When the spring of a tool balancer breaks, a pin shoots out of the turning spring case and strikes a fixed stop. This bracket supports the pin's outer end. Radii are from the case's axis.

- Case: drawn steel, outside R70, 1 mm wall. The straight wall is 29 mm wide along the axis; the pin's axis is 10.4 mm from one edge of it.
- Pin: Ø7 mm, radial; it must slide freely. Its tip is at R83.5 at rest and R87.5 when out.
- Fixed stops: their ends pass at R84.8 and must clear the bracket.
- A coil spring, Ø9 mm, round the pin needs 8.8 mm between a 0.7 mm ring on the case and the bracket.
- Blow: estimated 3.5 kN on the tip, square to the pin and along the case's circumference.
- Indoors; 20,000 a year.

The pin is struck at about R86, so its support should be as far out as the stops allow. The top of the bracket is at R82.5 and its bends reach R83.2, which clears the stops by 1.6 mm. The pin then overhangs by less than 4 mm.

The blow comes sideways. Upright legs would bend under it, so the legs slope down as tangents to the case and carry it along their length, one in compression and one in tension. Each ends in a foot that follows the R70 wall for 13° and gives a wide seat for welding. The thin case is loaded along its skin there, not dented.

I stamp it from 3 mm S355 strip, 20 mm wide, and bend it with a 3 mm inside radius. The 7.4 mm hole lies in a flat 20 mm long, clear of the bends. Under the flat, 9.5 mm remain for ring and spring.

The model, in OpenSCAD:

```openscad
// Safety bracket. The origin is the middle of the flat's top face, at R82.5;
// z points away from the case's axis and y runs along it.

$fn = 96;

CASE_R = 69;
CASE_T = 1;
SAFETY_HOLE = 7.4;
BRACKET_R = 82.5;
BRACKET_T = 3;
BRACKET_W = 20;
BRACKET_FLAT = 10;
BRACKET_FOOT_ANGLE = 13;
BRACKET_TOE = 3.5;
CASE_OUTER_R = CASE_R + CASE_T;
BRACKET_KNEE = [BRACKET_FLAT, BRACKET_R - 2 * BRACKET_T];  // from the case's axis
BRACKET_LEG = sqrt(pow(norm(BRACKET_KNEE), 2) - pow(CASE_OUTER_R - BRACKET_T, 2));
BRACKET_LEAN = asin(BRACKET_LEG / norm(BRACKET_KNEE)) + atan(BRACKET_KNEE.x / BRACKET_KNEE.y);

ARC_STEPS = 24;
eps = 0.01;

function polar(r, angle) = r * [cos(angle), sin(angle)];

// Clockwise arc; the angles are how far the strip leans down from level
function arc(centre, r, from, to) =
    [for (i = [0:ARC_STEPS]) centre + polar(r, 90 - from - (to - from) * i / ARC_STEPS)];

// One face of the strip, from the middle to the toe, t above its underside
function face(t) =
    let (
        case_axis = [0, -BRACKET_R],
        toe_lean = BRACKET_LEAN + BRACKET_FOOT_ANGLE,
        foot = arc(case_axis, CASE_OUTER_R + t, BRACKET_LEAN, toe_lean)
    )
    concat(
        [[0, t - BRACKET_T]],
        arc(case_axis + BRACKET_KNEE, BRACKET_T + t, 0, BRACKET_LEAN),
        foot,
        [foot[ARC_STEPS] + polar(BRACKET_TOE, -toe_lean)]
    );

module half_profile() {
    under = face(0);
    polygon(concat(face(BRACKET_T), [for (i = [len(under) - 1:-1:0]) under[i]]));
}

module bracket() {
    difference() {
        rotate([90, 0, 0])
            linear_extrude(BRACKET_W, center = true)
                union() {
                    half_profile();
                    mirror([1, 0]) half_profile();
                }
        translate([0, 0, -BRACKET_T - eps])
            cylinder(d = SAFETY_HOLE, h = BRACKET_T + 2 * eps);
    }
}

bracket();
```
